A child's cycling hand stays on the handlebar by a sprung catch that the bar pushes aside when the hand goes on or comes off, with about 70 N. Places are mm behind and above the axis of the 30 mm sleeve it holds. The catch turns on a fixed 4 mm pin at (29.2, 17.7) and opens up to 15°. It carries a roller, 8 mm across and 16.6 mm long, on a 3 mm pin at (6.5, -17.9). Two springs, 5.4 mm inside, push forward with 100 N each at height 3.5, 25.8 mm apart, and end at 33 behind. A block 16.6 mm wide fills the middle between them. Shut, the catch rests against sloping ledges that run from (22.7, 10) to (19.4, -2.5). It gets wet and muddy; 60 are needed a year.

The block in the middle forces a fork: two arms, 8 mm thick and 17.2 mm apart, so there is 0.3 mm of play on each side. A round bar, 7 mm thick, joins them behind the roller, where it clears the sleeve.

I print it in PA12 powder, lying on its side, so that the loads run along the layers. The springs' 200 N, shared by two arms on a 4 mm pin, press with 100 / (4 × 8) = 3 MPa, which plain nylon takes without a bush. Both pivots are drilled 0.1 mm over their pins in one jig and countersunk.

Each arm's straight front edge slopes at 75° to lie flat on its ledge. The back has a flat seat for each spring, with a 5 mm peg, 3 mm long, to keep the coil in place. Towards the sleeve the arms are hollowed to a 15.75 mm radius, so only the roller touches it.

CAD program (CadQuery, mm):

```python
"""Thumb."""

import math
import cadquery as cq

LINER_D = 30
BED_R = 15.15
GAP = 0.3  # between printed pieces that move
WRIST_X = 64.5
JAW_ANGLE = 235
LINK_CENTRE = (1, -27.5)
LINK_T = 10
LINK_OUT = 48.8
BEARING_BORE = 4
BEARING_D = 9
OUTER_ANGLE = 58
PIN_D = 3
PIN_PLAY = 0.1
CHEEK_T = 3  # the side walls of the block in the middle
THUMB_Y = -1
THUMB_ARM = 8
THUMB_BOSS_D = 8.6
THUMB_BACK, THUMB_HEEL, THUMB_LEAN, THUMB_EDGE = 33, -2, 75, 23  # the springs' seats and their lower end; slope and length of the arms' front edge
BRIDGE_D, BRIDGE_AT, BRIDGE_ANGLE = 7, 8.3, -20  # the bar that joins the arms, behind the roller
LIP_ROLLER_D = 8
LIP_ANGLE = JAW_ANGLE + 55
LIP_BOSS_D = 6.4
THUMB_SPRING_Z = 3.5
THUMB_PEG_D = 5
THUMB_PEG_L = 3
THUMB_SPRING = dict(wire=1.6, outer=8.6, active_coils=13.5, free_length=39.6, fitted_length=WRIST_X - THUMB_BACK)  # two of 100 N, with ground ends


def polar(r, angle):
    return r * math.cos(math.radians(angle)), r * math.sin(math.radians(angle))


def off(point, r, angle):
    x, y = polar(r, angle)
    return point[0] + x, point[1] + y


def side(y):
    """The plane of a side view at y; it looks toward -Y."""
    return cq.Workplane("XZ", origin=(0, y, 0))


LIP = polar((LINER_D + LIP_ROLLER_D) / 2, LIP_ANGLE)
BRIDGE = off(LIP, BRIDGE_AT, BRIDGE_ANGLE)
THUMB_HINGE = off(LINK_CENTRE, LINK_OUT + BEARING_D / 2, OUTER_ANGLE)  # the fixed pin on which the catch turns
THUMB_PIVOTS = [(LIP, PIN_D), (THUMB_HINGE, BEARING_BORE)]
LINK_ROOM = LINK_T + 2 * GAP
THUMB_ROOM = LINK_ROOM + 2 * (CHEEK_T + GAP)
THUMB_W = THUMB_ROOM + 2 * THUMB_ARM
THUMB_FRONT = [off(off(THUMB_HINGE, THUMB_BOSS_D / 2, THUMB_LEAN + 90), -along, THUMB_LEAN) for along in (0, THUMB_EDGE)]
THUMB_SPRING_YS = [THUMB_Y + way * (THUMB_ROOM + THUMB_SPRING["outer"]) / 2 for way in (-1, 1)]


def make_arm(y):
    """One arm, from y toward -Y."""
    under = BRIDGE_ANGLE - 90
    nose = [off(BRIDGE, BRIDGE_D / 2, -45), off(BRIDGE, BRIDGE_D / 2, under), off(LIP, LIP_BOSS_D / 2, under), polar(LINER_D / 2, LIP_ANGLE)]
    arm = (
        side(y)
        .polyline([*THUMB_FRONT[::-1], (THUMB_BACK, THUMB_HINGE[1]), (THUMB_BACK, THUMB_HEEL), *nose])
        .close()
        .extrude(THUMB_ARM)
        .faces(">X")
        .edges("<Z")
        .fillet(2)
    )
    for centre, d in ((LIP, LIP_BOSS_D), (THUMB_HINGE, THUMB_BOSS_D), (BRIDGE, BRIDGE_D)):
        arm = arm.union(side(y).moveTo(*centre).circle(d / 2).extrude(THUMB_ARM))
    return arm.cut(side(y).circle(BED_R + 2 * GAP).extrude(THUMB_ARM))


def make_thumb():
    """Two arms, one on each side of the block in the middle, and a bar that joins them behind the roller.

    The origin lies on the sleeve's axis, with X to the rear and Z up; the middle of the catch is at Y = -1.
    """
    bar = side(THUMB_Y).moveTo(*BRIDGE).circle(BRIDGE_D / 2).extrude(THUMB_ROOM / 2, both=True)
    thumb = make_arm(THUMB_Y + THUMB_W / 2).union(bar).union(make_arm(THUMB_Y - THUMB_ROOM / 2))
    for y in THUMB_SPRING_YS:
        peg = (
            cq.Workplane("YZ", origin=(THUMB_BACK - 1, y, THUMB_SPRING_Z))
            .circle(THUMB_PEG_D / 2)
            .extrude(THUMB_PEG_L + 1)
            .faces(">X")
            .edges()
            .chamfer(0.8)
        )
        thumb = thumb.union(peg)
    right = side(THUMB_Y - THUMB_W / 2)
    left = cq.Workplane("ZX", origin=(0, THUMB_Y + THUMB_W / 2, 0))
    for (x, z), d in THUMB_PIVOTS:
        hole_d = d + PIN_PLAY
        thumb = thumb.copyWorkplane(right).pushPoints([(x, z)]).cskHole(hole_d, hole_d + 2 * GAP, 90)
        thumb = thumb.copyWorkplane(left).pushPoints([(z, x)]).cskHole(hole_d, hole_d + 2 * GAP, 90)
    return thumb


result = make_thumb()
```
